Blades on our folding propellers must turn by hand while their screws stay fully tight. Please design the piece that makes this possible. An M5 screw runs through a hub plate and a cap plate, each 4 mm thick, in aluminium; both may be counterbored up to 2 mm deep. Between them, in order, lie a 1 mm nylon washer, the blade's root (8 mm thick, with an 8 mm steel-bushed bore), a second 1 mm washer and a wave washer that needs a working gap of 0.8 mm. At full speed the blade pulls sideways with 1.4 kN, centred on its root. The blade folds 90° each way. Rain and dust get in. We build 600 a year.

A spacer round the screw takes the clamping force and fixes the distance between the plates, so only the wave washer sets the friction. The stack is 1 + 8 + 1 + 0.8 = 10.8 mm. I let the sleeve 1.5 mm into each plate, which makes it 13.8 mm long. The seats carry the blade's pull, and the screw stays free of shear.

Outside it is 7.96 mm, which leaves 0.04 mm of play in the blade. The bore is 5.2 mm for the screw. Each end carries 700 N on 28 mm² of steel, or 25 MPa in shear. Bending between the seats gives roughly 70 MPa. The tight screw adds more: a stainless M5 of class 70 clamps with about 4.5 kN, or 160 MPa on the same 28 mm². Together that is 230 MPa, over the 205 MPa or so at which annealed 304 yields. The bar must therefore be cold-drawn 304 stainless with a yield of at least 350 MPa, which also stands the rain.

It is turned and drilled from bar, then faced to length, because that length decides the friction. The outer edges have 0.3 mm chamfers so that they enter the seats.

CAD program (build123d, mm):

```python
"""Pivot sleeve."""

from build123d import *

HUB_T = 4
BOSS_H = 9
PIVOT_HOLE = 5.2
PIVOT_D = 8
PIVOT_PLAY = 0.04
PIVOT_SEAT = 1.5
WAVE_GAP = 0.8
WASHER_T = 1
BLADE_ROOT_T = 8
CAP_Z = BOSS_H + HUB_T + 2 * WASHER_T + BLADE_ROOT_T + WAVE_GAP
PIVOT_L = CAP_Z - BOSS_H - HUB_T + 2 * PIVOT_SEAT
STANDING = (Align.CENTER, Align.CENTER, Align.MIN)

with BuildPart() as sleeve:
    Cylinder((PIVOT_D - PIVOT_PLAY) / 2, PIVOT_L, align=STANDING)
    chamfer(sleeve.edges().filter_by(GeomType.CIRCLE), 0.3)
    Hole(PIVOT_HOLE / 2)

result = sleeve.part
```
